This part ties an outdoor actuator's gear case to a 12.7 mm pin and carries 5,000 N in push and pull. Stations run forward from the cover's rear face. The pin lies upright at -29 mm in a fork 32 mm wide, with 18 mm free behind it. A 7 mm nut, M28 x 1.5, presses a 4 mm washer on the cover's boss at -2. Bores of 28 mm guide the part from 1.8 to 5 and from 32 to 38.75, and an O-ring 27.5 x 2 seals round it just inside the boss. At 38.75 the rear housing has a seat in a hexagon pocket, 32.2 mm across flats at its floor and 9 mm deep, with two corners upright. The lead screw's 10 mm tail enters from the front as far as station 38, in a bush 14 mm outside and 10 long. We need 4,000 a year.

Push and pull both have to pass into the case, so the stud has a head at one end and a thread for the nut behind the cover, and clamps the castings between them. It is turned in C45. The head is a hexagon, 32 mm across flats and 10 thick, so the cast pocket stops it turning while the nut is tightened and sets the eye upright.

The shank is 27.95 mm, smooth where the O-ring sits. Behind the thread it drops to 25.4 mm, so the nut passes over it. The eye is 13 mm, countersunk 1 mm at both ends. About 190 mm² of steel is left beside it, or 26 N/mm² at 5,000 N. The tip ends 14 mm behind the pin.

A 14 mm bore, 12 mm deep from the head's front face, takes the bush and leaves room beyond the screw's tail.

CAD program (CadQuery, mm):

```python
"""Rear stud."""

from math import radians, sqrt, tan
import cadquery as cq

EYE_D, EYE_CHAMFER = 13, 1  # for half-inch clevis pins
SLIP = 0.05  # off a shaft that a piece is slid on
LEAD_IN = 0.5
COVER_L = 36
GASKET_GAP = 0.75
REAR_AT = COVER_L + GASKET_GAP
COVER_BOSS_H = 2
STUD_D, STUD_TIP_AT, STUD_EYE_AT = 25.4, -43, -29
STUD_THREAD = (28, 1.5)
STUD_SEAT_D = STUD_THREAD[0] - SLIP
STUD_WASHER_T = 4
STUD_NUT_T = 7
STUD_NUT_AT = -COVER_BOSS_H - STUD_WASHER_T - STUD_NUT_T
STUD_HEAD_AF = 32
STUD_HEAD_T = 10
STUD_SEAT_Z = 2
STUD_HEAD_AT = REAR_AT + STUD_SEAT_Z
TAIL_BUSH = (10, 14, 10)


def hexagon_corners(across_flats, start, end):
    """The turned outline of a hexagon whose corners are chamfered at 30 degrees."""
    flat, corner = across_flats / 2 - 0.2, across_flats / sqrt(3) + 0.2
    drop = (corner - flat) * tan(radians(30))
    return [(flat, start), (corner, start + drop), (corner, end - drop), (flat, end)]


STUD_THREAD_SPAN = (STUD_NUT_AT - 1, -COVER_BOSS_H - 1.5)
STUD_TIP_CHAMFER = 1
STUD_THREAD_CHAMFER = (STUD_THREAD[0] - STUD_D) / 2 * 0.6
STUD_SHANK = [
    (STUD_D / 2 - STUD_TIP_CHAMFER, STUD_TIP_AT),
    (STUD_D / 2, STUD_TIP_AT + STUD_TIP_CHAMFER),
    (STUD_D / 2, STUD_THREAD_SPAN[0]),
    (STUD_THREAD[0] / 2 - STUD_THREAD_CHAMFER, STUD_THREAD_SPAN[0]),
    (STUD_THREAD[0] / 2, STUD_THREAD_SPAN[0] + STUD_THREAD_CHAMFER),
    (STUD_THREAD[0] / 2, STUD_THREAD_SPAN[1]),
    (STUD_SEAT_D / 2, STUD_THREAD_SPAN[1]),
    (STUD_SEAT_D / 2, STUD_HEAD_AT),
]
STUD_BUSH_DEPTH = TAIL_BUSH[2] + 2

top = STUD_HEAD_AT + STUD_HEAD_T
stud = (
    cq.Workplane("XZ")
    .polyline([(0, STUD_TIP_AT), *STUD_SHANK, *hexagon_corners(STUD_HEAD_AF, STUD_HEAD_AT, top), (0, top)])
    .close()
    .revolve(360, (0, 0, 0), (0, 1, 0))
)
hexagon = cq.Workplane("XY").polygon(6, 2 * STUD_HEAD_AF / sqrt(3)).extrude(100, both=True)

# bore for the tail bush, with a drill's point and a chamfered mouth
bush_r, bush_end = TAIL_BUSH[1] / 2, top - STUD_BUSH_DEPTH
bush_bore = (
    cq.Workplane("XZ")
    .polyline([
        (0, top),
        (bush_r + LEAD_IN, top),
        (bush_r, top - LEAD_IN),
        (bush_r, bush_end),
        (0, bush_end - bush_r * tan(radians(20))),
    ])
    .close()
    .revolve(360, (0, 0, 0), (0, 1, 0))
)

# the hole for a clevis pin, countersunk at both ends
eye = (
    cq.Workplane("XZ", origin=(0, 0, STUD_EYE_AT))
    .polyline([
        (-STUD_D / 2, 0),
        (-STUD_D / 2, EYE_D / 2 + EYE_CHAMFER),
        (-STUD_D / 2 + EYE_CHAMFER, EYE_D / 2),
        (STUD_D / 2 - EYE_CHAMFER, EYE_D / 2),
        (STUD_D / 2, EYE_D / 2 + EYE_CHAMFER),
        (STUD_D / 2, 0),
    ])
    .close()
    .revolve(360, (0, 0, 0), (1, 0, 0))
)

result = stud.intersect(hexagon).cut(bush_bore).cut(eye)
```
